Inside each steering servo a fast hollow shaft carries the motor's rotor and drives the gear, while the slow output shaft, 25 mm across, passes right through it. Please design the hollow one.

Seats, from its gear end:
- Gear's wave generator: bore 30, 0 to 21, held by two M4 set screws.
- Front ball bearing: bore 30, 29 to 36, pressed on.
- Magnet rotor: bore 32, 42 to 76, bonded.
- Rear ball bearing: bore 30, 83 to 90, pressed on.
- Brake disc: bore 30, 94.5 to 99.5, bonded.

Torque reaches 2.2 Nm at about 530 rpm, and a spring washer loads the bearings with 120 N along the axis. It runs in oil that a leaking seal could foul with sea water. Twelve a year.

The space between a 25 mm shaft and 30 mm bearings leaves little wall. A 26 mm bore gives 0.5 mm of clearance all round and a 2 mm wall. At 2.2 Nm the shear stress is only about 1 MPa, so the wall is ample; stiffness and a clean fit matter more.

It is turned from hollow 316 bar in two set-ups, 101 mm long. Stainless won't rust if water gets into the oil.

A collar, 34 across and 6 wide, separates the front bearing from the rotor and locates both. From there the diameters only step down: 30.01 and 29.97 toward the gear, 31.94, 30.01 and 29.94 toward the brake. Each part thus slides on from its own end without scraping a seat that it doesn't use. The 30.01 seats press into the bearings; the 31.94 and 29.94 ones leave room for adhesive.

The model, in build123d:

```python
"""Rotor shaft, along z; its gear end, from which the seats are measured, lies at z = 60."""

from build123d import *

SLIP = 0.03
BEARING_FIT = 0.01
GLUE = 0.06
TAIL_D = 25
WAVE_Z = 60
MOTOR_Z = 84
FRONT_BEARING_Z = 89
STATOR_Z = 99
PLATE_Z = 143
BRAKE_Z = 153


def steps(start, *diameters):
    """The corners (diameter, z) of a stepped round, from its diameters and where each ends."""
    corners = []
    for d, end in diameters:
        corners += [(d, start), (d, end)]
        start = end
    return corners


def turned(outside, inside=(), edge=0.5):
    """A body of revolution about z; its square outer edges and bore mouths get a lead-in chamfer."""
    inside = inside or [(0, outside[0][1]), (0, outside[-1][1])]
    corners = [Vector(d / 2, z) for d, z in (*outside, *reversed(inside))]
    outline = []
    for before, corner, after in zip([corners[-1], *corners], corners, [*corners[1:], corners[0]]):
        a, b = before - corner, after - corner
        square = corner.X > 0 and b.cross(a).Z > 0.99 * a.length * b.length
        if edge and square and min(a.length, b.length) > 2.2 * edge:
            outline += [corner + a.normalized() * edge, corner + b.normalized() * edge]
        else:
            outline.append(corner)
    with BuildSketch(Plane.XZ) as section:
        Polygon(*outline, align=None)
    return revolve(section.sketch, Axis.Z)


with BuildPart() as part:
    turned(steps(WAVE_Z, (30 - SLIP, MOTOR_Z), (30 + BEARING_FIT, FRONT_BEARING_Z + 7), (34, STATOR_Z + 3), (32 - GLUE, PLATE_Z),
                 (30 + BEARING_FIT, BRAKE_Z), (30 - GLUE, BRAKE_Z + 8)), steps(WAVE_Z, (TAIL_D + 1, BRAKE_Z + 8)), 0.3)

result = part.part
```
